This is the left half of the case of a one-module household breaker. It holds the 230 V line pole, and we need 500,000 a year. Measure x forward from the back, y up from the foot and z left from the mid-plane.

- Outside: at most 95 mm high and 9 mm from the mid-plane. Units stand side by side.
- A 1 mm partition lies on the mid-plane. All inner parts load from that side.
- The 35 mm rail has 1 mm lips. It seats at x 5.5, with its upper edge at y 60.5.
- Terminals: y 7 and 79, z 4.15. The cages are 7 mm wide. The 6.5 mm screw heads are driven from the front and must stay captive. Wires enter at top and foot, x 26 to 33.
- Handle pin, 2 mm: (66, 47). Lever trunnion, 2 mm: (52.5, 31).
- Arc gas leaves at the top rear.

Everything loads across the width, so I mould the shell in flame-retardant PA6 and draw it the same way, with 0.5° of draft. The terminal openings lie across that pull and need three slides: front, top and foot.

The side stands 8.9 mm out, so a row of units does not creep off its pitch. A 1.1 mm wall and half the partition leave 8.9 - 1.1 - 0.5 = 7.3 mm, which takes the 7 mm cage.

Ribs 1.1 mm thick behind the screw heads take the screwdriver's push. The driver holes are 6 mm, so the 6.5 mm heads cannot fall out.

The rail recess is 35.5 mm high. Its fixed hook reaches 2.5 mm behind the upper lip. Three slots of 1.2 x 4 mm vent the gas.

Nine rivets close the case. Their heads sink 0.7 mm, which keeps the side flat but would leave only 0.4 mm of wall. I thicken the wall there by 0.5 mm on the inside.

CAD program (CadQuery, mm):

```python
"""Line shell."""

import math
import cadquery as cq

DRAFT = 0.5
FIT, PLAY = 0.1, 0.15  # a side: fixed seats, running faces
Z = cq.Vector(0, 0, 1)
HEIGHT, HALF = 86, 8.9
MID = HEIGHT / 2
SHOULDER, NOSE, FRONT, FACE_R = 49.8, 45, 69.3, 195  # DIN 43880 nose
SLOPE = [(0, 4.8), (14.8, 0.7), (15.8, 0)]
FLOOR = 5.5
RAIL = 35
RECESS = 35.5
LIP = 1.1
HOOK, HEEL = MID + RAIL / 2, 24.2
SIDE, RIM, RIB, SEPTUM, REBATE = 1.1, 1.2, 0.9, 1, 0.5  # walls
INSIDE = HALF - SIDE
COVER, COVER_REACH, COVER_GAP = 0.9, 30, 6.5
KEYS = [(48.9, 69.5, 0), (67.8, 58.9, 5), (48.9, 18.5, 0), (68.3, 36.5, -2)]  # dovetails: x, y, angle
GROOVE_X, GROOVE_PITCH, GROOVES = 26.7, 1, 6
TRUSS = [[(1, 17.7), (1.9, 17.7), (5.4, 21.2), (5.4, 22.7), (1, 22.7)],
         [(1, 14.5), (4.4, 10.9), (5.4, 10.9), (5.4, 19), (4.4, 19), (1, 15.6)],
         [(1, 5.7), (5.4, 4.4), (5.4, 8.7), (1.9, 12.2), (1, 12.2)]]
TRUSS_DEPTH = 2.9
MID_RIVET, NOSE_RIVET, FOOT_RIVET, CHIN_RIVET = (35.2, 40.8), (65.7, 55.2), (7.2, 6.9), (65.4, 23.1)
SLEEVED_RIVETS = [MID_RIVET, (47.7, 2.1), (47.7, 83.9), (23, 83.9), (46.7, 14), (7.1, 67.6)]  # beside live parts
PLAIN_RIVETS = [NOSE_RIVET, FOOT_RIVET]
RIVETS = [CHIN_RIVET, *SLEEVED_RIVETS, *PLAIN_RIVETS]
RIVET_HOLE = 1.7
SINK = 0.7
SINK_D = 3.5
BOSS_R = 1.7
SLEEVE_R, SLEEVE_Z, SOCKET_R = 1.45, 4, 2.25  # the partition's sleeves enter the bosses: 6 mm of creepage
VENTS = [4, 7, 10]
SCREW_Y, POLE, ACCESS = 7, 4.15, 6
MOUTH_X, MOUTH_W, LEAD_IN, POCKET = 26, 5.4, 0.5, 13.55  # takes the 4 x 1.5 x 13.5 pin of a comb busbar, or 10 mm2
COLLAR_X, TONGUE_X = 46.75, 49.1  # the heads stay 3 mm down their holes, and 6 mm apart round the partition's tongue
CAGE_T = 1
CAGE_L = 9
GUARD_Z = 2
BAR_T = 1.2
BAR_W = 4.6
PLATE_X = 33.6
RUNNER_T = 1
RUNNER_W = 6
FOOT_X = 11
FOOT_Y = 28.5
LINE_RUNNER = [(17.4, 60), (17.4, 42), (28.5, 31.5), (28.5, FOOT_Y), (FOOT_X, FOOT_Y)]
ADJUST = (13.5, FOOT_Y - RUNNER_T / 2, 4.8)
KEY_HOLE = 1.5
CHUTE_X = 25.5
CHUTE_Y = 54
CHUTE_L = 12
ARC_W = 5.6
YOKE_W = 9
YOKE_FEET = [(42.2, 42.25), (52.6, 44), (51, 58.75)]
PIVOT, BULGE_R, DRUM_R, DRUM = (66, 47), 6.7, 6.5, 2.85
OFF = -45
SWING = 90
GRIP_AT = 8.8
GRIP_R = 2.6
SLOT = DRUM + PLAY
FULCRUM, LEVER_OFF = (52.5, 31), 12
PIN_D = 2
PIN_L = 16
PIN_BORE = 2.1
HUB_D = 4.2
HUB = 6.3
WEB = (-3, -1)
CROSSBAR = (-5.8, 3.1)
CROSSBAR_R = 1.6
KNUCKLE = (6.5, 2)
ARM_T = 1.2
ARM_Z = 3.7
LINK_D = 1.2
LINK_Z = 4
PEG_R = 0.7
POST_R = 1.2
GUIDE_X, GUIDE_Y, GUIDE_GAP = 39.35, (26.8, 35.3), ARM_T + 0.4  # each arm runs in a slot of its arc chamber's front wall
CLIP_X = 3.8
CLIP_T = 2.7
CLIP_W = 9.5
CLIP_TRAVEL = 3.5
CLIP_WINDOW, CLIP_NOTCH = (8, 18), (12, 19)
OPENING_SPRING = (0.45, 3.6, 7, 11, 8.6)
WIRE_RIB, CAGE_RIB, GUARD_RIB = POCKET + RIB / 2, SCREW_Y + CAGE_L / 2 + 0.2 + RIB / 2, SCREW_Y - GUARD_Z + CAGE_T / 2 + 0.2 + RIB / 2
POCKET_RIBS = [[(19.1, 0.7), (19.1, GUARD_RIB), (25.45, GUARD_RIB), (25.45, WIRE_RIB), (32.9, WIRE_RIB)],
               [(34.75, POCKET + RIB), (34.75, CAGE_RIB), (44.6, CAGE_RIB)], *[[(x, 0.7), (x, 2.3)] for x in (34.75, 41)]]
TERMINAL_RIBS = [*POCKET_RIBS, *[[(x, HEIGHT - y) for x, y in rib] for rib in POCKET_RIBS], [(32.8, 21.05), (34.4, 21.05)]]
HEAD_SEAT_X, HEAD_SEAT_T = 43.2, 1.1  # they take the screwdriver's push
HEAD_SEATS = [[(HEAD_SEAT_X, MID + way * y) for y in span] for span in ((31, 33.8), (38.2, 42.3)) for way in (1, -1)]
LINE_RIBS = [[(6.2, 29.55), (27.45, 29.55), (27.45, 31.05), (16.4, 41.55), (16.4, 60.55), (17.9, 60.55)],
             [(33, 60.55), (34.7, 60.55)], [(8.5, 67.6), (28, 67.6)], [(GUIDE_X, GUIDE_Y[1]), (GUIDE_X, 38.3)],
             [(34.7, 46), (34.7, 62.5), (37.1, 65.9), (32.45, 70.55), (32.45, HEIGHT - WIRE_RIB)],
             [(49.5, 40.9), (54.1, 40.9), (54.1, 60.1), (49.5, 60.1)], *[[(44, y), (48, y)] for y in (CAGE_RIB, HEIGHT - CAGE_RIB)]]
CRADLE = [[(15, 21), (15, 9)], [(22.5, 9), (22.5, 13)]]


def polar(r, angle):
    return cq.Vector(r * math.cos(math.radians(angle)), r * math.sin(math.radians(angle)))


def bearing(point):
    return math.degrees(math.atan2(point[1], point[0])) % 360


LEVER = cq.Location((*FULCRUM, 0), (0, 0, 1), LEVER_OFF)
SEAT = ((LEVER * cq.Location((*KNUCKLE, 0))).toTuple()[0][0], MID - NOSE / 2 + COVER + RIM + 1.1, WEB[0])


def patch(x0, y0, x1, y1):
    return [(x0, y0), (x1, y0), (x1, y1), (x0, y1)]


def rounded(corners, z, inset=0):
    """A polygon, counter-clockwise; a third number rounds its corner."""
    bends = []
    for last, (x, y, *radius), following in zip(corners[-1:] + corners[:-1], corners, corners[1:] + corners[:1]):
        before = cq.Vector(x - last[0], y - last[1]).normalized()
        after = cq.Vector(following[0] - x, following[1] - y).normalized()
        turn, share = before.cross(after).z, 1 + before.dot(after)
        corner = cq.Vector(x, y, z) + Z.cross(before + after) * (inset / share)
        if radius:
            r = radius[0] - math.copysign(inset, turn)
            reach = r * abs(turn) / share
            start, end = corner - before * reach, corner + after * reach
            centre = start + Z.cross(before) * math.copysign(r, turn)
            bends.append((start, centre + (corner - centre).normalized() * r, end))
        else:
            bends.append((corner,))
    edges = []
    for bend, following in zip(bends, bends[1:] + bends[:1]):
        if len(bend) == 3:
            edges.append(cq.Edge.makeThreePointArc(*bend))
        edges.append(cq.Edge.makeLine(bend[-1], following[0]))
    return cq.Wire.assembleEdges(edges)


def band(path, thickness, radius=0.2):
    """A strip or rib seen on edge, with this radius inside its bends."""
    points = [cq.Vector(*point) for point in path]
    ways = [(b - a).normalized() for a, b in zip(points, points[1:])]
    left, right = [], []
    for point, before, after in zip(points, ways[:1] + ways, ways + ways[-1:]):
        mitre = Z.cross(before + after) * (thickness / 2 / (1 + before.dot(after)))
        turn = before.cross(after).z
        for edge, side in ((left, 1), (right, -1)):
            corner = point + mitre * side
            edge.append((corner.x, corner.y, radius + thickness * (turn * side < 0)) if turn else (corner.x, corner.y))
    return right + left[::-1]


def pull(section, z0, z1, taper=0):
    """The section from z0 to z1; with a taper it narrows toward z1."""
    if taper:
        inset = abs(z1 - z0) * math.tan(math.radians(taper))
        return cq.Solid.makeLoft([section(z0, 0), section(z1, inset)], True)
    return cq.Solid.extrudeLinear(section(z0, 0), [], cq.Vector(0, 0, z1 - z0))


def prism(polygons, z0, z1, taper=0):
    """The polygons from z0 to z1; with a taper they narrow toward z1."""
    return cq.Workplane().newObject(
        [pull(lambda z, inset: rounded(corners, z, inset), z0, z1, taper) for corners in polygons])


def discs(radius, centres, z0, z1, taper=0):
    """Round pegs or holes from z0 to z1; with a taper they narrow toward z1."""
    height, way = abs(z1 - z0), cq.Vector(0, 0, z1 - z0)
    solids = []
    for x, y in centres:
        foot = cq.Vector(x, y, z0)
        if taper:
            end = radius - height * math.tan(math.radians(taper))
            solids.append(cq.Solid.makeCone(radius, end, height, foot, way))
        else:
            solids.append(cq.Solid.makeCylinder(radius, height, foot, way))
    return cq.Workplane().newObject(solids)


def nose(inset, z1, taper=0):
    def section(z, inward):
        half, face = NOSE / 2 - inset - inward, FACE_R - inset - inward
        r = max(1.2 - inset, 0.3) - inward
        end = math.asin((half - r) / (face - r))
        mean = (end + math.pi / 2) / 2
        back = MID - FRONT + FACE_R
        x, y = (face - r) * math.cos(end), half - r
        return (
            cq.Workplane(origin=(FRONT - FACE_R, MID, z))
            .moveTo(back, -half)
            .lineTo(x, -half)
            .threePointArc((x + r * math.cos(mean), -y - r * math.sin(mean)), (face * math.cos(end), -face * math.sin(end)))
            .threePointArc((face, 0), (face * math.cos(end), face * math.sin(end)))
            .threePointArc((x + r * math.cos(mean), y + r * math.sin(mean)), (x, half))
            .lineTo(back, half)
            .close()
            .val()
        )

    return cq.Workplane(obj=pull(section, 0, z1, taper))


def outline():
    """The outside of the shell, with the seats of both nose covers."""
    back, step, base = SLOPE
    corners = [(*back, 2), step, (*base, 2), (SHOULDER, 0, 1),
               (SHOULDER, MID - COVER_REACH), (SHOULDER - COVER, MID - COVER_REACH),
               (SHOULDER - COVER, MID + COVER_REACH), (SHOULDER, MID + COVER_REACH),
               (SHOULDER, HEIGHT, 1), (base[0], HEIGHT, 2),
               (step[0], HEIGHT - step[1]), (0, HEIGHT - back[1], 1.2), (0, HOOK - 2.5, 1), (2, HOOK - 2.5, 1),
               (FLOOR - LIP, HOOK), (FLOOR, HOOK), (FLOOR, HOOK - RECESS), (FLOOR - LIP, HOOK - RECESS),
               (4, HEEL), (0, HEEL, 0.6)]
    x, y = PIVOT
    gap = prism([patch(x - BULGE_R, y - COVER_GAP, x + BULGE_R, y + COVER_GAP)], 0, HALF, DRAFT)
    return (
        prism([corners], 0, HALF, DRAFT)
        .union(nose(COVER, HALF, DRAFT))
        .union(nose(0, HALF, DRAFT).intersect(gap))
        .union(discs(BULGE_R, [PIVOT], 0, HALF, DRAFT))
    )


def room(wall, z1, taper=0):
    """What lies inside a rim of this thickness."""
    back, step, base = SLOPE
    front = SHOULDER - COVER - wall
    lower = [(step[0] + 0.4, step[1] + wall), (base[0] + 0.6, wall), (front, wall)]
    corners = [(FLOOR + wall, 3 + wall), *lower, *[(x, HEIGHT - y) for x, y in lower[::-1]],
               (wall, HEIGHT - back[1] - wall + 0.2), (wall, HOOK + wall), (FLOOR + wall, HOOK + wall)]
    return (
        prism([corners], 0, z1, taper)
        .union(nose(COVER + wall, z1, taper))
        .union(discs(BULGE_R - wall, [PIVOT], 0, z1, taper))
    )


def dovetails(play=0):
    key = (
        cq.Workplane()
        .polyline([(0.3, -0.7 - play), (0.3, 0.7 + play), (-RIM - 3 * play, 1.2 + 2 * play), (-RIM - 3 * play, -1.2 - 2 * play)])
        .close()
        .extrude(SLOT)
        .val()
    )
    return cq.Workplane().newObject([key.moved(cq.Location((x, y, 0), (0, 0, 1), angle)) for x, y, angle in KEYS])


def handle_slot():
    """Room for the drum and the stem; its two ends stop the handle."""
    slot = cq.Workplane().circle(DRUM_R + 0.25).extrude(SLOT)
    for angle in (OFF, 0, OFF + SWING):
        stem = cq.Workplane().box(GRIP_AT, 2 * GRIP_R, SLOT, centered=(False, True, False))
        slot = slot.union(stem.rotate((0, 0, 0), (0, 0, 1), angle))
    return slot.translate((*PIVOT, 0))


def rivet_sinks(z, depth, grow=0):
    heads = cq.Workplane(origin=(0, 0, z)).pushPoints(RIVETS).circle(SINK_D / 2 + grow).extrude(-depth)
    corners = (
        cq.Workplane(origin=(0, 0, z))
        .pushPoints([(SHOULDER, 0), (SHOULDER, HEIGHT)])
        .rect(8 + 2 * grow, 8 + 2 * grow)
        .extrude(-depth)
        .edges("|Z")
        .fillet(1.2 + grow)
    )
    chin = cq.Workplane(origin=(CHIN_RIVET[0] + 0.8, CHIN_RIVET[1] - 0.8, z)).rect(4, 4).extrude(-depth)  # open to the corner
    return heads.union(corners).union(chin)


def truss():
    """The braced pocket beside the rail clip."""
    pockets = cq.Workplane(origin=(0, 0, HALF))
    for pocket in TRUSS:
        pockets = pockets.polyline(pocket).close()
    return pockets.extrude(-TRUSS_DEPTH).cut(discs(2.7, [FOOT_RIVET], HALF, HALF - TRUSS_DEPTH))


def ribs(own):
    return [band(rib, RIB) for rib in TERMINAL_RIBS + own] + [band(seat, HEAD_SEAT_T) for seat in HEAD_SEATS]


def beds():
    """Low ledges that hold the copper strips, the runner and the chute by their edges, and leave every gap of the chute open."""
    return [(0.6, [(PLATE_X, 1.6), (PLATE_X, HEIGHT - 1.6), (PLATE_X, 12.5), (PLATE_X, HEIGHT - 12.5), (31.4, 44), (31.5, 37.4)], BAR_W),
            (0.5, [(LINE_RUNNER[0][0], 45), (28.5, 30.2)], RUNNER_W),
            (0.8, [(CHUTE_X, CHUTE_Y + way * (CHUTE_L / 2 + 0.9)) for way in (1, -1)], ARC_W - 1)]


def at_screws(x0, x1, reach):
    """A patch in front of the upper and of the lower screws."""
    return [patch(x0, 2, x1, reach), patch(x0, HEIGHT - reach, x1, HEIGHT - 2)]


def slide_cores():
    """The openings that lie across the mould's pull: in the front, the top and the bottom of a shell."""
    front = (
        cq.Workplane("YZ", origin=(COLLAR_X - 0.3, 0, 0))
        .pushPoints([(SCREW_Y, POLE), (HEIGHT - SCREW_Y, POLE)])
        .circle(ACCESS / 2)
        .extrude(40)
    )
    opening = (PLATE_X - BAR_T / 2 - MOUTH_X, MOUTH_W)
    at = (MOUTH_X + opening[0] / 2, LEAD_IN, POLE)
    mouth = (
        cq.Workplane("XZ", origin=at)
        .rect(opening[0] + 2 * LEAD_IN, opening[1] + 2 * LEAD_IN)
        .extrude(20)
        .faces(">Y")
        .edges()
        .chamfer(LEAD_IN)
        .union(cq.Workplane("XZ", origin=at).box(*opening, 2))
    )
    vents = (
        cq.Workplane("XZ", origin=(0, HEIGHT - 6, 0))
        .pushPoints([(x, POLE) for x in VENTS])
        .rect(1.2, 4)
        .extrude(-20)
    )
    # for the calibration key; sealed with lacquer
    key_hole = cq.Workplane("XZ", origin=(ADJUST[0], 4, ADJUST[2])).circle(KEY_HOLE / 2).extrude(20)
    return [front, mouth.mirror("XZ", (0, MID, 0)), vents, mouth, key_hole]


part = outline().cut(room(RIM, INSIDE, DRAFT)).cut(room(RIM - REBATE, SEPTUM / 2))
chamber = room(RIM - REBATE, INSIDE)
part = (
    part
    .union(chamber.intersect(rivet_sinks(INSIDE, 0.5, 0.7)))  # backing under the rivet heads
    .union(discs(BOSS_R, PLAIN_RIVETS, INSIDE, SEPTUM / 2, DRAFT))
    .union(discs(BOSS_R - FIT, [CHIN_RIVET], INSIDE, 0, DRAFT))
    .union(chamber.intersect(discs(SOCKET_R, SLEEVED_RIVETS, INSIDE, SEPTUM / 2, DRAFT)))
    .union(prism(at_screws(COLLAR_X, 48, CAGE_RIB + 0.3), INSIDE, SEPTUM / 2, DRAFT))
    .cut(prism(at_screws(COLLAR_X, TONGUE_X + FIT, CAGE_RIB + FIT), 0, SEPTUM / 2))
)

# one side of an arm's slot; it runs into the wall above it
arm_guide = band([(GUIDE_X, GUIDE_Y[0]), (GUIDE_X, GUIDE_Y[1] + RIB)], RIB)
stop = LEVER * cq.Location(cq.Vector(*CROSSBAR) + polar(CROSSBAR_R + POST_R, bearing(CROSSBAR) + 90))
part = (
    part
    .union(prism([arm_guide], INSIDE, ARM_Z + GUIDE_GAP / 2, DRAFT))
    .union(discs(HUB_D / 2, [PIVOT, FULCRUM], INSIDE, HUB + PLAY))
    .union(discs(POST_R, [stop.toTuple()[0][:2]], INSIDE, 6))  # stops the open lever
    .union(prism([band(rib, RIB) for rib in CRADLE], INSIDE, 4.9))
    .union(discs(PEG_R, YOKE_FEET, INSIDE, YOKE_W / 2 + FIT / 2, DRAFT))
)
for radius, ledges, width in beds():
    part = part.union(discs(radius, ledges, INSIDE, POLE + width / 2))

x, y, z = SEAT
r = OPENING_SPRING[1] / 2 + PLAY
seat = band([(x, y - 0.4), (x, y + 1.5)], RIB)
# its channel holds the opening spring before the case is shut
channel = [(x - r - RIB, y - RIB), (x + r + RIB, y - RIB), (x + r + RIB, y + 1.5), (x + r, y + 1.5),
           (x + r, y + FIT), (x - r, y + FIT), (x - r, y + 1.5), (x - r - RIB, y + 1.5)]
part = (
    part
    .union(prism([channel], INSIDE, z - r + FIT, DRAFT))
    .union(prism([seat], INSIDE, z + r, DRAFT))
    .union(prism([patch(x - r - RIB, y - 1.5, x + r + RIB, y - 0.5)], INSIDE, SEPTUM / 2, DRAFT))
    .union(prism(ribs(LINE_RIBS), INSIDE, SEPTUM / 2, DRAFT))
    .union(discs(PEG_R, [(29.75, 30)], INSIDE, 6))  # keeps the runner's knee on its rib
    .union(prism([band([(60, 40.5), (66, 40.5)], RIB)], INSIDE, LINK_Z + LINK_D / 2 + 0.2))  # keeps the link in
    .cut(handle_slot())
    .cut(dovetails(FIT / 2))
    .cut(discs(RIVET_HOLE / 2, RIVETS, HALF, 0, -DRAFT))
    .cut(rivet_sinks(HALF, SINK))
    .cut(discs(SLEEVE_R + FIT, SLEEVED_RIVETS, 0, SLEEVE_Z + FIT, DRAFT))
    .cut(discs(PIN_D / 2, [PIVOT], 0, PIN_L / 2 + FIT))
    .cut(discs(PIN_BORE / 2, [FULCRUM], 0, PIN_L / 2 + FIT))
)

# T-slot of the rail clip, with the lug that ends its travel and the pocket of its spring
x0, x1, wing = CLIP_X - CLIP_T / 2 - PLAY, CLIP_X + CLIP_T / 2 + PLAY, CLIP_W / 2 + PLAY
part = (
    part
    .cut(prism([patch(x0, 0, x1, HEEL + 2)], 0, wing, DRAFT))
    .cut(prism([patch(1, 17, CLIP_X, HEEL + 1)], 0, 2.6))
    .cut(prism([patch(CLIP_X - 2.1, CLIP_WINDOW[0], CLIP_X + 2.1, CLIP_WINDOW[1] + 0.5)], 0, 2.1))
    .union(prism([patch(x0 - FIT, CLIP_NOTCH[0], x1 + FIT, CLIP_NOTCH[1] - CLIP_TRAVEL)], wing, wing - 1))
    .union(prism([patch(CLIP_X + 2.1, CLIP_WINDOW[0], FLOOR + RIM, CLIP_WINDOW[1] + 1.5)], 0, SEPTUM / 2))
    .cut(truss())
)

# cooling grooves
grooves = (
    cq.Workplane(origin=(GROOVE_X, MID, HALF))
    .rarray(GROOVE_PITCH, 1, GROOVES, 1)
    .rect(GROOVE_PITCH / 2, HEIGHT)
    .extrude(-0.2)
    .cut(rivet_sinks(HALF, 0.2, 0.7))
)
part = part.cut(grooves)

for core in slide_cores():
    part = part.cut(core)

result = part
```
